- This part keeps rain out of a USB-C extension socket on top of a drone. Users open it by hand, often in gloves, and must not lose it.
- Datum: centre of the pocket, at the shell's outer surface.
- Pocket in the shell: 12.6 x 22.6 mm, corner radius 6, 3.2 mm deep. Its floor is 1.2 mm thick.
- The socket's 3.2 x 9 mm metal shell stands 0.4 mm above the floor, in the middle, long side along the pocket.
- A 1.8 mm hole passes through the floor on the long centreline, 9.4 mm from the centre.
- The shell's surface is not level along the pocket: 12.5 mm from the centre it lies 0.9 mm below the datum on the hole's side, and 0.3 mm above it on the other.
- Room: 18 x 28 mm and 6 mm high above the surface; 8 mm free under the floor at the hole.
- IP43, sun and frost.
- 12,000 a year.

It must seal by its own squeeze and stay soft in frost, which points to silicone, compression moulded in one piece with its tether.

The plug is 13.1 x 23.1 mm, 0.25 mm a side larger than the pocket, and 2.4 mm deep, so it stops short of the floor. It also ends above the socket's metal shell. A hollow of 9.4 x 19.4 mm leaves a skirt about 1.85 mm thick that can give as it goes in. Above the surface a 15 x 25 mm rim covers the joint by 1.2 mm all round and gives gloved fingers an edge. Its underside follows the shell, 0.9 mm lower at the hole's end and 0.3 mm higher at the other; a flat one would stand 0.9 mm off the shell at the hole's end. The pocket's wall starts lower there too, so only 1.6 mm of the plug's depth seals at that end, under the closed rim. The cap stands 4.2 mm high.

A 1.6 mm stem runs down through the 1.8 mm hole and ends in a 2.6 mm barb, which is to be pulled through once and then stays. The barb sits 4 mm below the floor. The cap can therefore rise 4 mm, more than the plug's 2.4 mm, and then swing aside.

The barb's nose runs out into a tail 1.5 mm thick and 15 mm long. A short pointed nose would jam after 0.8 mm, inside the 1.2 mm floor, and leave nothing to grip from below; the tail leaves 14 mm. The barb is wetted with alcohol and pulled through before the shell is mounted, because the 8 mm under the floor are too few for the tail. The tail is then cut off at the nose, 6 mm below the floor.

CAD program (CadQuery, mm):

```python
"""Port cap."""

import cadquery as cq

TETHER_D = 1.6
TETHER_BARB = 2.6
TETHER_TRAVEL = 4
CAP_TETHER = -9.4
PORT_CAP = (15, 25)
SQUEEZE = 0.25
SHELL_ENDS = (-0.9, 0.3)  # the shell's height under the rim's two ends, the tether's end first
TETHER_TAIL = (1.5, 15)  # thickness and length


def oblong(length, width, radius, z=0):
    sketch = cq.Sketch().rect(length, width).vertices().fillet(radius).reset()
    return sketch.moved(cq.Location((0, 0, z)))


def tether(long):
    """A cover's stem along z, whose barb is pulled through a hole in the shell and keeps the opened cover there; the tail that draws it is then cut off"""
    tail, end = TETHER_TAIL[0] / 2, long + 2 + TETHER_TAIL[1]
    return (
        cq.Workplane("XZ")
        .polyline([
            (0, 0),
            (TETHER_D / 2, 0),
            (TETHER_D / 2, long),
            (TETHER_BARB / 2, long),
            (TETHER_BARB / 2, long + 0.4),
            (tail, long + 2),
            (tail, end),
            (0, end),
        ])
        .close()
        .revolve(360, (0, 0), (0, 1))
    )


cap = (
    cq.Workplane("XY")
    .placeSketch(
        oblong(*PORT_CAP, 7.3, z=-1),
        oblong(*PORT_CAP, 7.3, z=0.4),
        oblong(PORT_CAP[0] - 0.8, PORT_CAP[1] - 0.8, 6.9, z=3.2),
        oblong(PORT_CAP[0] - 3, PORT_CAP[1] - 3, 5.8, z=4.2),
    )
    .loft(ruled=True)
)

# The rim's underside follows the shell; the cut runs on to twice the rim's reach, and so to twice the heights
shell = (
    cq.Workplane("YZ")
    .polyline([
        (-PORT_CAP[1], 2 * SHELL_ENDS[0]),
        (-PORT_CAP[1], -5),
        (PORT_CAP[1], -5),
        (PORT_CAP[1], 2 * SHELL_ENDS[1]),
        (0, 0),
    ])
    .close()
    .extrude(10, both=True)
)
cap = cap.cut(shell)

plug = (
    cq.Workplane("XY", origin=(0, 0, -2.4))
    .placeSketch(oblong(PORT_CAP[0] - 2.4 + 2 * SQUEEZE, PORT_CAP[1] - 2.4 + 2 * SQUEEZE, 6 + SQUEEZE))
    .extrude(2.4 + 1)
)
hollow = (
    cq.Workplane("XY", origin=(0, 0, -3))
    .placeSketch(oblong(PORT_CAP[0] - 5.6, PORT_CAP[1] - 5.6, 4.4))
    .extrude(3 + 2.4, taper=2)
)
cap = cap.union(plug).cut(hollow)

stem = (
    tether(2.8 + 4.45 + TETHER_TRAVEL)
    .rotate((0, 0, 0), (1, 0, 0), 180)
    .translate((0, CAP_TETHER, 2.8))
)
result = cap.union(stem)
```
